Chassis of a four-rotor toy; keep it light. Heights z from the floor, y rear, x to the pilot's left. On each diagonal arm r runs from the centre, rotor at 128.7; pod offsets are from the rotor, outward/sideways.
- Upper shell: z 53, screws r 34, 102, 142.
- Drive carrier: z 51.5, 1.8 pegs +3.1/±9.5, screw −21.2.
- Motor cup: z 44, radius 6.6 at −11.6 and 7.4 at 0, screws −8/±8.8.
- Guard: z 44, 1.8 peg +9.9, screws below the carrier's pegs.
- Light cover: 22×5.4 at r 76.5, z 48.7, screw r 61.5, pin r 91.5.
- Board z 50 and battery tray z 41.5: screws ±16.5/±11.5.
- Cell: x ±12.5, y −16 to 29, top z 39, swells 0.8.
- Battery door: hinge notches in the tray's walls, x ±13.75, y 30.3, open at z 41.5; this shell shuts them.
- Wires in each arm: two 0.7 for the motor on one side of the towers, two 0.6 for the light on the other.
- Skids: z 41, y 28.5 and −37.5, 2.2 pegs x ±38, screws ±32.5.
- Switch: z 46.6, screws 22.5/±6.5.
- Snap-in sockets, 1.4 panel: 3.2×5 at −22/0, 4×7.4 at 22/14.5.
- Camera hooks: outer faces x ±17.1, widths 7.5 at +x, 5.5 at −x.

Screws 1.4 tapping. Landing 19.4 N. Yearly 100,000.

Nearly everything bolts to this piece, so it has to be one moulding with every boss, pin and slot along z. I use ABS, injection moulded and parted at the seam.

Mass sets the wall at 0.8 mm. That is hard to fill over arms this long, so the shoulders stay thicker and lead the melt past the openings.

Each arm has three hollow towers for the upper shell's screws. Their holes are 2.1 × 1.6 mm slots along the arm, since two large mouldings never shrink quite alike. Small ears along the seam locate the upper shell. Two posts in each pod do double duty: the carrier's peg enters from above and the guard's screw from below.

Over the cell, the belly drops to a flat roof at z 40, which leaves 1 mm for 0.8 mm of swelling. The sprue sits there and is drilled out into a dimple, so no stub can press on the cell. Blades beside the inner towers clip the arm's wires, one above the other. In a slot for two side by side, 1.43 mm wide at z 49.5, the light's pair of 1.2 mm would lie loose, and one of the motor's wires could roll up over the other. So the slot is narrower than a single wire, and its drafts suit it to both sizes, whichever side a pair takes. It is 0.63 mm wide at the blade's top. The motor's wires are pressed down to between z 50 and 49, where 0.59 to 0.57 mm squeezes them by 0.11 to 0.13 mm. The light's go down to between z 46 and 45 at the tower at r 34, where 0.50 to 0.48 mm squeezes them by 0.10 to 0.12 mm. The slot tapers by only 1.25°, so friction keeps them down without glue.

The part in CadQuery (millimetres):

```python
"""Lower shell."""

import math
import cadquery as cq

SPACING = 182
REACH = SPACING / math.sqrt(2)
ARMS = (-45, -135, 135, 45)
DRAFT = 0.75
SEAM, BELLY, POD_FLOOR, POD_R = 53, 41.5, 44, 15
SHELL_WALL = 0.8
WALL = 1
NOSE, NOSE_R, NOSE_H = 142, 4.8, 4.4
SKIN = [
    (27, 27, 0, 18, 0.62, 13, 0.68),
    (31, 23.6, 2.5, 18, 0.63, 13, 0.68),
    (37, 20, 12, 17.7, 0.65, 12.9, 0.69),
    (46, 16.4, 31, 16.2, 0.68, 12.2, 0.7),
    (58, 13.1, 52, 13.6, 0.72, 10.2, 0.71),
    (72, 10.7, 71, 11.1, 0.75, 8.4, 0.72),
    (86, 9.3, 86, 9.3, 0.77, 7.3, 0.72),
    (98, 8.9, 98, 8.1, 0.78, 7.1, 0.72),
    (108, 9.8, 108, 7.1, 0.8, 8, 0.73),
    (115, 11.6, 115.5, 6.5, 0.82, 9.2, 0.75),
    (121.5, 13.9, 122, 6, 0.85, 9.9, 0.78),
    (REACH, POD_R, 126.5, 5.7, 0.87, 10, 0.8),
    *((REACH + POD_R * math.cos(math.radians(a)), POD_R * math.sin(math.radians(a)), ridge, 5.6, 0.87, 10, 0.8) for a, ridge in ((60, 128.6), (30, 129.6), (0, 130))),
]
RIM_RIBS = (9, 38, 70, 106)  # along the seam from the waist
WIRE_Y = 2.8
WIRE_SLIT = 0.6  # narrower than one motor wire; the drafts narrow it further down, for the light's
PILOT = 1.1
CLEAR = 1.6
BOSS = 3.2
WELL = 3.3
TOWER = 4.9
LUG = 1
SHELL_SLOT, LEAD_IN = 2.1, 0.4  # slots along the arms let the two shells differ in size
SHELL_SCREWS = (34, 102, NOSE)  # r
DECK = 51.5
TAB_X = -21.2
POST_R, POST_ANGLE, POST_WAIST, PEG_PLAY = 10, 72, 48, 0.25
PEG = 1.8
POSTS = [(POST_R * math.cos(math.radians(POST_ANGLE)), s * POST_R * math.sin(math.radians(POST_ANGLE))) for s in (1, -1)]
CUP = (-11.6, 6.6, 0, 7.4)
CUP_EARS = [(-8, 8.8), (-8, -8.8)]
GUARD_PEG = 9.9
SKID_L = 66
SKID_Y = -4.5
SKID_TOP, SKID_X = 41, 38
SKID_PEG, SKID_SCREW = 2.2, SKID_X - 5.5
SKID_LEGS = [SKID_Y + s * SKID_L / 2 for s in (1, -1)]
LIGHT_X = 76.5
LIGHT_L = 22
LIGHT_W = 5.4
LIGHT_SEAT = 48.7
LIGHT_SCREW = 61.5
LIGHT_PEG = 91.5
BOARD_Z = 50
BOARD_HOLES = (33, 23)
SWITCH_X = 22.5
SWITCH_Z = 46.6
SWITCH_HOLES = 13
SWITCH_TRAVEL = 2
KNOB = 1.8
JACK_X = -22
JACK = (3.2, 5, 6)
PANEL, SOCKET_LAND = 1.4, 0.5  # both sockets snap into a panel this thick
CELL = (25, 45, 9)
HEADROOM = 1
TRAY_W = 28.5
TRAY_Z = 29
ROOF_W, ROOF_Y, DIMPLE_D, DIMPLE_H = 24, (-15, 25), 6, 1.8
HINGE_Y = 30.3
INLET_AT = (22, 14.5)
INLET = (4, 7.4, 6)
HOOK_X = 15.2
HOOK_T = 1.6
HOOK_LEAN = 0.3
HOOKS = ((0, 8), (180, 6))  # turn, and width of the slot: the camera goes on only with its lens ahead


def blend(knots, rows, at, first=None, last=None):
    """The row at `at` on a smooth curve through `rows`; first and last are its slopes at the ends."""
    steps = [b - a for a, b in zip(knots, knots[1:])]
    rates = [[(v - u) / h for u, v in zip(a, b)] for a, b, h in zip(rows, rows[1:], steps)]
    inner = [[(p * k + q * h) / (h + k) for p, q in zip(a, b)] for a, b, h, k in zip(rates, rates[1:], steps, steps[1:])]
    slopes = [first or rates[0], *inner, last or rates[-1]]
    i = min(max(sum(knot <= at for knot in knots) - 1, 0), len(steps) - 1)
    h, t = steps[i], (at - knots[i]) / steps[i]
    return [(1 + 2 * t) * (1 - t) ** 2 * a + t * (1 - t) ** 2 * h * p + t * t * (3 - 2 * t) * b + t * t * (t - 1) * h * q for a, b, p, q in zip(rows[i], rows[i + 1], slopes[i], slopes[i + 1])]


def run_of(rows):
    runs = [0]
    for a, b in zip(rows, rows[1:]):
        runs.append(runs[-1] + math.dist(a[:2], b[:2]))
    return runs


def boss(d, root, tip, draft=DRAFT):
    """A drafted boss, pin or hole along z, d across at its tip."""
    height, foot = abs(tip - root), cq.Vector(0, 0, min(root, tip))
    if not draft:
        return cq.Solid.makeCylinder(d / 2, height, foot)
    radii = (d / 2 + height * math.tan(math.radians(draft)), d / 2)
    return cq.Solid.makeCone(*(radii if tip > root else radii[::-1]), height, foot)


def peg(d, root, tip, draft=DRAFT):
    """A drafted pin along z, with a lead-in."""
    neck = tip - math.copysign(LEAD_IN, tip - root)
    return boss(d, root, neck, draft).fuse(boss(d - 2 * LEAD_IN * math.tan(math.radians(35)), neck, tip, 35))


def pad(corners, root, tip, draft=DRAFT, radius=0):
    """A drafted rib, pad or pocket along z, with these corners at its root."""
    body = cq.Workplane(origin=(0, 0, root)).polyline(corners).close().extrude(tip - root, taper=draft)
    return (body.edges("|Z").fillet(radius) if radius else body).val()


def span(x0, x1, y0, y1):
    return [(x0, y0), (x1, y0), (x1, y1), (x0, y1)]


def about(length, width):
    return span(-length / 2, length / 2, -width / 2, width / 2)


def at(places, tool):
    """A copy of the tool at each of these points or locations."""
    return cq.Workplane().pushPoints(places).eachpoint(lambda place: tool.moved(place))


def turned(angle):
    return cq.Location((0, 0, 0), (0, 0, 1), angle)


def in_pod(*points):
    return [(REACH + x, y) for x, y in points]


def four_arms(arm):
    return cq.Workplane().union(at([turned(a) for a in ARMS], arm.val()))


def rim_at(run):
    """Place and inward normal of the seam, and the rest of its row, so far from the waist."""
    def row(s):
        return blend(run_of(SKIN), SKIN, s, (0.707, -0.707, 0, 0, 0, 0, 0), (0, -1, 0, 0, 0, 0, 0))
    a, b = row(run - 1e-4), row(run + 1e-4)
    return cq.Vector(*row(run)[:2], SEAM), cq.Vector(b[1] - a[1], a[0] - b[0], 0).normalized(), row(run)[2:]


def box_volume(face):
    box = face.BoundingBox()
    return box.xlen * box.ylen * box.zlen


def quarter(inset):
    """One arm and its quarter of the body, below the seam and `inset` under the skin: a lofted flank and its mirror image."""
    sections, length, count = [], run_of(SKIN)[-1], 40
    for k in range(count + 1):
        rim, inward, (ridge, _, _, high, full) = rim_at(length * k / count)
        if k in (0, count):
            inward = cq.Vector(-1, -int(k == 0), 0).normalized()
        rim, spine, top = rim + inward * inset, cq.Vector(ridge, 0, SEAM), cq.Vector(0, 0, inset - high)
        # The shoulders stay thicker than the wall, and lead the melt past the openings
        rise, spread = top * full, (rim - spine) * full
        sections.append(cq.Wire.assembleEdges([
            cq.Edge.makeBezier([rim, rim + rise + inward * (0.05 * high), spine + spread + top, spine + top]),
            cq.Edge.makeLine(spine + top, spine),
            cq.Edge.makeLine(spine, rim),
        ]))
    # Of the loft's faces only the flank is long, wide and high
    flank = max(cq.Solid.makeLoft(sections).Faces(), key=box_volume)
    waist, middle = min(flank.Edges(), key=lambda e: e.Center().x), cq.Vector(0, 0, SEAM)
    mitre = cq.Face.makeFromWires(cq.Wire.assembleEdges([waist, cq.Edge.makeLine(waist.endPoint(), middle), cq.Edge.makeLine(middle, waist.startPoint())]))
    faces = [flank, mitre, flank.mirror("XZ"), mitre.mirror("XZ")]
    seam = cq.Wire.assembleEdges([e for f in faces for e in f.Edges() if abs(e.Center().z - SEAM) < 0.01])
    return cq.Solid.makeSolid(cq.Shell.makeShell([*faces, cq.Face.makeFromWires(seam)]))


def skin(inset):
    """A quarter with its nose, and with the flats of the belly and the pod."""
    r, h = NOSE_R - inset, inset - NOSE_H
    nose = (
        cq.Workplane("XZ", origin=(NOSE, 0, SEAM))
        .moveTo(-r, 0)
        .bezier([(0.2 - r, 0.7 * h), (-0.7 * r, h), (0, h)], includeCurrent=True)
        .lineTo(0, 0)
        .close()
        .revolve(360, (0, 0, 0), (0, 1, 0))
    )
    return (
        cq.Workplane(obj=quarter(inset))
        .union(nose)
        .cut(cq.Workplane(origin=(0, 0, BELLY + inset)).rect(140, 140).extrude(-9))
        .cut(cq.Workplane(origin=(REACH + 40, 0, POD_FLOOR + inset)).rect(140, 140).extrude(-9))
    )


def cup(root, tip, x0, r0, x1, r1, inset=0):
    """The motor's barrel and the skirt round the shaft, which meet in a shallow crease."""
    x1 -= inset / 4  # the skirt slants, and keeps its wall
    sin = (r0 - r1) / (x1 - x0)
    cos, r0, r1 = math.sqrt(1 - sin * sin), r0 - inset, r1 - inset
    a, b = (x0 + r0 * sin, r0 * cos), (x1 + r1 * sin, r1 * cos)
    crease = ((a[0] + b[0]) / 2, (a[1] + b[1]) / 2 - 0.04 * (x1 - x0))
    a2, b2, crease2 = ((x, -y) for x, y in (a, b, crease))
    return (
        cq.Workplane(origin=(0, 0, root))
        .moveTo(*a)
        .threePointArc((x0 - r0, 0), a2)
        .lineTo(*crease2)
        .lineTo(*b2)
        .threePointArc((x1 + r1, 0), b)
        .lineTo(*crease)
        .close()
        .extrude(tip - root)
        .val()
    )


def rim_ribs():
    """Places on the seam, x pointing inward."""
    spots = [rim_at(run)[:2] for run in RIM_RIBS]
    return [cq.Location((p.x, s * p.y, 0), (0, 0, 1), s * math.degrees(math.atan2(n.y, n.x))) for p, n in spots for s in (1, -1)]


SKID_SOCKETS = [(s * SKID_X, y) for s in (1, -1) for y in SKID_LEGS]
SKID_SCREWS = [(s * SKID_SCREW, y) for s in (1, -1) for y in SKID_LEGS]
SWITCH_SCREWS = [(SWITCH_X, s * SWITCH_HOLES / 2) for s in (1, -1)]
BOARD_SCREWS = [(s * BOARD_HOLES[0] / 2, t * BOARD_HOLES[1] / 2) for s in (1, -1) for t in (1, -1)]
SOCKETS = [((JACK_X, 0), JACK), (INLET_AT, INLET)]
CELL_Z = TRAY_Z + WALL
ROOF_Z = CELL_Z + CELL[2] + HEADROOM


def lower_arm():
    under, towers = BELLY - 2, [(x, 0) for x in SHELL_SCREWS]
    # A blade on each side of the two inner towers clips the wires, one above the other
    blades = [cq.Location((x, 0, 0), (0, 0, 1), a) for x, _ in towers[:2] for a in (0, 180)]
    inside = (  # bosses and ribs
        cq.Workplane()
        .union(at(towers, boss(TOWER, under, SEAM + 1)))
        .union(at(in_pod(*POSTS, (TAB_X, 0)), boss(BOSS + 0.4, under, DECK)))
        .union(at(in_pod(*CUP_EARS), boss(BOSS, under, POD_FLOOR + 4)))
        .union(at(in_pod((GUARD_PEG, 0)), boss(BOSS + 0.4, under, POD_FLOOR + 4)))
        .union(at(blades, pad(span(-0.55, 0.55, WIRE_Y + WIRE_SLIT / 2 - 0.1, WIRE_Y + WIRE_SLIT / 2 + 2.2), under, SEAM - LUG, draft=0.5)))
        .union(at([(LIGHT_SCREW, 0), (LIGHT_PEG, 0)], boss(BOSS, under, LIGHT_SEAT)))
        .union(at([(LIGHT_PEG, 0)], peg(CLEAR - 0.1, LIGHT_SEAT, LIGHT_SEAT + 2.2, 0)))
        .union(at(rim_ribs(), pad(span(-1, 2.4, -0.6, 0.6), under, SEAM + 1, draft=0.5)))
    )
    holes = (
        cq.Workplane()
        .union(at(towers, boss(WELL, under, SEAM - LUG)))
        .union(at(towers, pad(about(SHELL_SLOT, CLEAR), under, SEAM + 1, draft=0, radius=0.75)))
        .union(at(in_pod((0, 0)), cup(under, DECK, *CUP, inset=-0.15)))
        .union(at(in_pod(*POSTS), boss(PEG + PEG_PLAY, SEAM, POST_WAIST)))
        .union(at(in_pod(*POSTS), boss(PILOT, under, POST_WAIST, draft=0)))
        .union(at(in_pod(*CUP_EARS), boss(PILOT, under, POD_FLOOR + 4, draft=0)))
        .union(at(in_pod((GUARD_PEG, 0)), boss(PEG + PEG_PLAY, under, POD_FLOOR + 4, draft=0)))
        .union(at([(REACH + TAB_X, 0, DECK), (LIGHT_SCREW, 0, LIGHT_SEAT)], boss(PILOT, -3.9, 0, draft=0)))
        .union(at([(LIGHT_X, 0)], pad(about(LIGHT_L + 0.2, LIGHT_W + 0.2), under, LIGHT_SEAT, draft=0, radius=2.6)))
    )
    return (
        skin(0)
        # seats for cup and guard
        .union(at(in_pod(*CUP_EARS), boss(BOSS - 0.1, POD_FLOOR + 3, POD_FLOOR)))
        .union(at(in_pod(*POSTS, (GUARD_PEG, 0)), boss(BOSS + 0.5, POD_FLOOR + 3, POD_FLOOR)))
        .cut(skin(SHELL_WALL).cut(inside))
        # ears that locate the upper shell
        .union(at(rim_ribs(), pad(span(SHELL_WALL + 0.2, 2.2, -0.45, 0.45), SEAM, SEAM + 1.4, draft=6)))
        .cut(holes)
    )


def roof(inset):
    """The belly sinks to a flat, smooth roof over the cell, `inset` under its skin. The cell slides in under its sloping end."""
    low, high, (front, rear) = ROOF_Z + inset, BELLY + 3 + 2 * inset, ROOF_Y
    sections = []
    for z, grow, ramp in ((low, 0, 0), (high, 0.2, 3)):
        corners = span(inset - ROOF_W / 2 - grow, ROOF_W / 2 - inset + grow, front + inset - grow, rear - inset + ramp)
        face = cq.Face.makeFromWires(cq.Wire.makePolygon([cq.Vector(x, y, z) for x, y in corners], close=True))
        sections.append(face.fillet2D(2 - inset, face.Vertices()).outerWire())
    return cq.Workplane(obj=cq.Solid.makeLoft(sections, True))


under, root = BELLY - 2, BELLY + 0.7 * SHELL_WALL
fittings = (
    cq.Workplane()
    .union(at(BOARD_SCREWS, boss(BOSS, root, BOARD_Z)))
    .union(at(SWITCH_SCREWS, boss(BOSS, root, SWITCH_Z)))
    .union(at(SKID_SOCKETS, boss(SKID_PEG + 2 * WALL, SKID_TOP, SKID_TOP + 4, draft=0)))
    .union(at(SKID_SCREWS, boss(BOSS, SKID_TOP, SKID_TOP + 4, draft=0)))
)
for place, (length, width, _) in SOCKETS:
    fittings = fittings.union(at([place], pad(about(length + 2, width + 3), BELLY, BELLY + PANEL, draft=0, radius=0.8)))
# Two pads shut the notches of the door's hinge
fittings = fittings.union(at([(s * (TRAY_W - WALL) / 2, HINGE_Y) for s in (1, -1)], boss(BOSS, BELLY + 1, BELLY)))

holes = (
    cq.Workplane()
    .union(at(BOARD_SCREWS, boss(PILOT, BOARD_Z - 3.7, BOARD_Z, draft=0)))
    .union(at(BOARD_SCREWS, boss(PILOT, under, BELLY + 3.7, draft=0)))
    .union(at(SKID_SOCKETS, boss(SKID_PEG + PEG_PLAY + 0.1, under, SKID_TOP + 4, draft=0)))
    .union(at(SKID_SCREWS, boss(PILOT, under, SKID_TOP + 4, draft=0)))
    .union(at(SWITCH_SCREWS, boss(PILOT, SWITCH_Z - 4.1, SWITCH_Z, draft=0)))
    # Openings for the switch, the sockets and the camera's hooks
    .union(at([(SWITCH_X, 0)], pad(about(KNOB + 0.8, KNOB + SWITCH_TRAVEL + 0.8), under, SWITCH_Z, draft=0, radius=0.5)))
)
for place, (length, width, _) in SOCKETS:
    holes = holes.union(at([place], pad(about(length + 0.2, width + 2 * SOCKET_LAND + 0.2), under, SWITCH_Z, draft=0)))
for turn, width in HOOKS:
    place = turned(turn) * cq.Location((HOOK_X + HOOK_LEAN + HOOK_T + 0.1, 0, 0))
    holes = holes.union(at([place], pad(span(-HOOK_T - 1.2, 0, -width / 2, width / 2), under, SWITCH_Z, draft=0)))
# The sprue is drilled out to this dimple, and leaves no stub over the cell
holes = holes.union(cq.Workplane(obj=cq.Solid.makeCone(DIMPLE_D / 2, 0, DIMPLE_H, cq.Vector(0, 0, ROOF_Z))))

sunk = roof(0).cut(four_arms(skin(SHELL_WALL / 2)))
result = (
    four_arms(lower_arm())
    .union(sunk)
    .cut(roof(SHELL_WALL))
    .union(cq.Workplane(obj=boss(DIMPLE_D / 2, ROOF_Z + SHELL_WALL, ROOF_Z + DIMPLE_H + WALL, draft=65)))
    .union(fittings)
    .cut(holes)
)
```
